The sloping lower edge of a vehicle's end panel needs a fixing point on the frame.

Datum: the lower end of a vertical 20 mm square post, at its outer face.

- The bracket is welded to this face and must not hang below the post.
- The panel's inner face leans 56° from level and faces back towards the post and upward.
- One M6 screw, put in from outside, meets that inner face 37.8 mm out from the datum and 12.8 mm up. It stands square to the panel.
- The screw's line runs 2 mm to the side of the post's middle.
- There is no reach behind the bracket for a spanner once the panel is on.
- Load: 100 N square to the panel, from jolts or a hand.
- Rain and mud; 600 a year.

One strip with one bend joins an upright post to a leaning panel. It is laser-cut from 3 mm S235, 20 mm wide, and bent by 56° with a 3 mm inside radius. The level leg is 27 mm long, butts against the post and ends flush with its foot. The other leg is 30 mm long and lies parallel to the panel.

No spanner reaches behind, so the thread must be fixed in the bracket. A 9 mm hole takes an M6 blind rivet nut. Its flat head is 1.5 mm thick, so the bracket's face is set 1.5 mm back from the panel, which then rests on the head.

The 100 N push acts about 30 mm from the weld line. On a 20 x 3 mm section that is 3,050 / 30 = 102 MPa, under half of yield.

The model, in build123d:

```python
"""Apron bracket. The datum, the foot of the post's outer face, lies at y = 9, z = 148; -y points out to the panel, z up, and x = 0 is the screw's line."""

from math import cos, radians, sin
from build123d import *

AXLE_Y = 292.5
RAIL_D = 20
RAIL_Y = 366
TAB_T = 3
NUT_HOLE = 9
NUT_HEAD = 1.5
PANEL_T = 5
END_Y = RAIL_Y + RAIL_D / 2
SHOULDER_Z, SLOPE, SLOPE_L = 366, 29, 140
APRON = 56
APRON_SCREW_S = 169
TUBE = 20
FLOOR_Z = 158
BAY = 109  # clear gap between this post and the next one inward
CORNER_Y = AXLE_Y + (BAY + TUBE) / 2
CAGE_LOW = FLOOR_Z - TUBE / 2


def polar(radius, angle):
    return radius * cos(radians(angle)), radius * sin(radians(angle))


def outline(points, plane=Plane.XY):
    """A polygon; a third number rounds that corner."""
    area = sum(a[0] * b[1] - a[1] * b[0] for a, b in zip(points, [*points[1:], points[0]]))
    with BuildSketch(plane) as sketch:
        Polygon(*[p[:2] for p in points[:: 1 if area > 0 else -1]], align=None)
        for x, y, radius in (p for p in points if len(p) > 2):
            fillet(sketch.vertices().sort_by_distance((x, y, 0))[0], radius)
    return sketch.sketch


def folded(points, t, radius, plane):
    """The section of bent sheet: the points follow one face, the metal lies to their left. A third number is that bend's own inside radius."""
    ways = [(Vector(b[:2]) - Vector(a[:2])).normalized() for a, b in zip(points, points[1:])]
    near, far = [], []
    for p, a, b in zip(points, [ways[0], *ways], [*ways, ways[-1]]):
        inside, left = p[2] if len(p) > 2 else radius, a.cross(b).Z
        q = Vector(p[:2]) + Vector(-a.Y - b.Y, a.X + b.X) * (t / (1 + a.dot(b)))
        near.append((*p[:2], inside + t * (left > 0)) if abs(left) > 1e-6 else p[:2])
        far.append((q.X, q.Y, inside + t * (left < 0)) if abs(left) > 1e-6 else (q.X, q.Y))
    return outline(near + far[::-1], plane)


def discs(d, points, plane=Plane.XY):
    with BuildSketch(plane) as holes:
        with Locations(*points):
            Circle(d / 2)
    return holes.sketch


SHOULDER = Vector(0, -PANEL_T, SHOULDER_Z)
DOWN_SLOPE, DOWN_APRON = Vector(0, *polar(1, 180 + SLOPE)), Vector(0, *polar(1, -APRON))
NOSE = SHOULDER + DOWN_SLOPE * SLOPE_L
APRON_FACE = Plane(NOSE, x_dir=(1, 0, 0), z_dir=DOWN_APRON.cross(Vector(1, 0, 0)))
BRACKET_FACE = APRON_FACE.offset(-PANEL_T - NUT_HEAD)

top = BRACKET_FACE.from_local_coords((0, 14 - APRON_SCREW_S, 0))
knee = top + DOWN_APRON * ((top.Z - CAGE_LOW) / sin(radians(APRON)))
with BuildPart() as bracket:
    extrude(folded([(top.Y, top.Z), (knee.Y, knee.Z), (END_Y - CORNER_Y - TUBE / 2, CAGE_LOW)], TAB_T, TAB_T, Plane.YZ), TUBE / 2, both=True)
    extrude(discs(NUT_HOLE, [(0, -APRON_SCREW_S)], BRACKET_FACE), -TAB_T, mode=Mode.SUBTRACT)

result = bracket.part
```
